Each straightening roller in a copper tube machine is set nearer to the tube or further away by a knob. This part carries the roller and follows the knob both ways.

- Datum: the roller's axis (z), with z 0 at the pocket's floor on the roller side; y points to the knob.
- Pocket: 30 mm wide, 44 mm long in y, 17 mm deep, corner radius 4.5 mm, closed by a plate. Travel needed: 8 mm.
- Roller axle: a screw with M10 thread that reaches z 12. A 16 mm spacer stands on the part at z 0.
- Knob stud, along y at z 8.5: its tip lies at y 8. From the tip it is 6 mm round for 4.5 mm, then a neck of 5.4 mm for 3 mm, then M8 thread.
- Load: 900 N on the roller toward the knob, 33.5 mm from the stud's axis.
- 1,680 a year, greased weekly.

The slide must move freely without letting the roller tip. It is a block of C45, 29.9 x 36 x 16.9 mm, milled all over, so it has 0.1 mm of play in width and depth. Its 36 mm length leaves exactly 8 mm of travel. The roller's 900 N tips it with 900 x 33.5 = 30,200 N mm, which over that length is about 840 N at each end. Corners of 5 mm radius clear the pocket's 4.5.

The axle screws into an M10 thread through the middle. From the knob's side a 6.1 mm hole, 10 mm deep, takes the stud's tip, which pushes on its bottom. The mouth is opened to 9 mm for the M8 thread.

To draw the slide back, a 2.5 mm pin crosses beside the stud's neck. Its reamed hole is 3.97 mm off the stud's axis: the pin clears the neck by 0.02 mm but catches the 6 mm tip.

The model, in build123d:

```python
"""Roller slide. Here z 0 is the middle of the roller's width; the brief's z 0, the pocket's floor, lies at z 25."""

from functools import cache
from build123d import *

def both(size, middle=0):
    return middle - size / 2, middle + size / 2


def corners(u, v):
    return [(u[0], v[0]), (u[1], v[0]), (u[1], v[1]), (u[0], v[1])]


RIGHT = (1, 0, 0)
BACK = (0, 1, 0)
FRONT = (0, -1, 0)
UP = (0, 0, 1)
PLAY = 0.1  # slides
RUN = 0.04  # twice the pin's gap to the stud's neck
M7 = -0.01
LEAD_IN = 0.5
CLEAR = {3: 3.4, 4: 4.5, 5: 5.5, 6: 6.6, 8: 9, 10: 11}  # ISO 273
SHOULDER_SCREWS = {6: (5, 9.5, 10, 4.5, 3), 10: (8, 13, 16, 7, 5), 12: (10, 16, 18, 9, 6)}  # ISO 7379: thread, its length, head, its height, key
AXLE_D = 12
BODY_Z = (20, 42)
SLIDE_W = 30
SLIDE_L = 36
SLIDE_R = 4.5
SLIDE_Z = (25, BODY_Z[1])
ADJUSTER_Z = sum(SLIDE_Z) / 2
POINT_D = 6
POINT_L = 7.5
NECK_D = 5.4
POINT_SINK = 10
POINT_Y, SLIDE_PIN = SLIDE_L / 2 - POINT_SINK, (2.5, 16)  # the pin lies in the point's neck, so the knob also draws its slide back
SLIDE_PIN_AT = ((NECK_D + SLIDE_PIN[0] + RUN) / 2, POINT_Y + 5.4)


def at(point, z=UP, x=None):
    """A place: the piece's origin at point, its Z and X along the given ways."""
    return Location(Plane(tuple(point), x_dir=x or (BACK if abs(z[0]) == 1 else RIGHT), z_dir=z))


def across(axis, level):
    return {"X": Plane.YZ.offset(level), "Y": Plane.XZ.offset(-level), "Z": Plane.XY.offset(level)}[axis]


def push(sketch, axis, span, mode=Mode.ADD):
    extrude(sketch.sketch, span[1] - span[0], dir={"X": RIGHT, "Y": BACK, "Z": UP}[axis], mode=mode)


def prism(axis, outline, span, radius=0, mode=Mode.ADD):
    """An outline across an axis, extruded over a span of that axis."""
    with BuildSketch(across(axis, span[0])) as sketch:
        Polygon(*outline, align=None)
        if radius:
            fillet(sketch.vertices(), radius)
    push(sketch, axis, span, mode)


def bosses(points, way, d, length, mode=Mode.ADD):
    with Locations(*[at(point, way) for point in points]):
        Cylinder(d / 2, length, align=(Align.CENTER, Align.CENTER, Align.MIN), mode=mode)


def holes(points, way, d, depth):
    """Drilled, reamed or tapped holes; a thread is drawn at its major diameter."""
    bosses(points, way, d, depth, Mode.SUBTRACT)


def bored(d, span):
    holes([(0, 0, span[0])], UP, d, span[1] - span[0])


@cache
def make_roller_slide():
    with BuildPart() as part:
        prism("Z", corners(both(SLIDE_W - PLAY), both(SLIDE_L)), (SLIDE_Z[0], SLIDE_Z[1] - PLAY), SLIDE_R + 0.5)
        bored(SHOULDER_SCREWS[AXLE_D][0], SLIDE_Z)
        for d, depth in ((POINT_D + PLAY, POINT_SINK), (CLEAR[8], POINT_SINK - POINT_L + LEAD_IN)):
            holes([(0, SLIDE_L / 2, ADJUSTER_Z)], FRONT, d, depth)
        holes([(*SLIDE_PIN_AT, SLIDE_Z[0])], UP, SLIDE_PIN[0] + M7, SLIDE_Z[1] - SLIDE_Z[0])
    return part.part


result = make_roller_slide()
```
